The satellite aerial on a drone's mast looks up through this lid, which closes a round shell 46 mm across outside and 43.6 mm inside. From the shell's rim, the aerial's top stands 1.2 mm higher, and the underside of a guard plate is 7 mm up. A cable boot with a 4.2 mm neck passes through the shell's wall at one side, with its top just below the rim, and its 3 mm cable runs on inward with its top 0.7 mm below the rim. Radio signals must pass freely, and the lid faces the sun all day. There is no load but wind and fingers; 20,000 a year.

Metal would blind the aerial, so the lid is plastic, and ASA stands the sun. Moulded with a 1.2 mm top, it is 3.5 mm high above the rim. That leaves 1.1 mm over the aerial and 3.5 mm under the guard plate.

A thin collar, 0.9 mm thick, reaches 0.8 mm down into the shell with 0.15 mm of play all round. It centres the lid while the adhesive sets, so no screws or snaps are needed and the tool is a plain two-part one. At the cable's side the collar is cut away over 5.2 mm, or it would press on the cable. The outer wall has 1 degree of draft and the upper edge a 2.5 mm radius.

The model, in CadQuery:

```python
"""Puck lid. z = 0 at the seam."""

import math
import cadquery as cq

DRAFT = 1
ROOT_FILLET = 0.5
PUCK_D = 46
PUCK_SEAM = 6
PUCK_H = 9.5
PUCK_WALL = 1.2
BOOT_NECK = 4.2


def lean(height, angle=DRAFT):
    return height * math.tan(math.radians(angle))


def rounding(r, z, radius, angle):
    """The ends of a corner's arc, on the flat and on the leaning wall below it."""
    reach = radius * math.tan((math.pi / 2 - angle) / 2)
    return (r - reach, z), (r + reach * math.sin(angle), z - reach * math.cos(angle))


rim, inner, height = PUCK_D / 2, PUCK_D / 2 - PUCK_WALL - 0.15, PUCK_H - PUCK_SEAM
ceiling = height - PUCK_WALL
top_flat, top_wall = rounding(rim - lean(height), height, 2.5, math.radians(DRAFT))
root_flat, root_wall = rounding(inner - 1, ceiling, ROOT_FILLET, math.atan2(0.1, ceiling + 0.8))

lid = (
    cq.Workplane("XZ")
    .moveTo(0, height)
    .lineTo(*top_flat)
    .tangentArcPoint(top_wall, relative=False)
    .lineTo(rim, 0)
    .lineTo(inner, 0)
    .lineTo(inner, -0.8)
    .lineTo(inner - 0.9, -0.8)
    .lineTo(*root_wall)
    .tangentArcPoint(root_flat, relative=False)
    .lineTo(0, ceiling)
    .close()
    .revolve(360, (0, 0, 0), (0, 1, 0))
)
notch = cq.Workplane("XY").box(6, BOOT_NECK + 1, 1).translate((-rim, 0, -0.5))

result = lid.cut(notch)
```
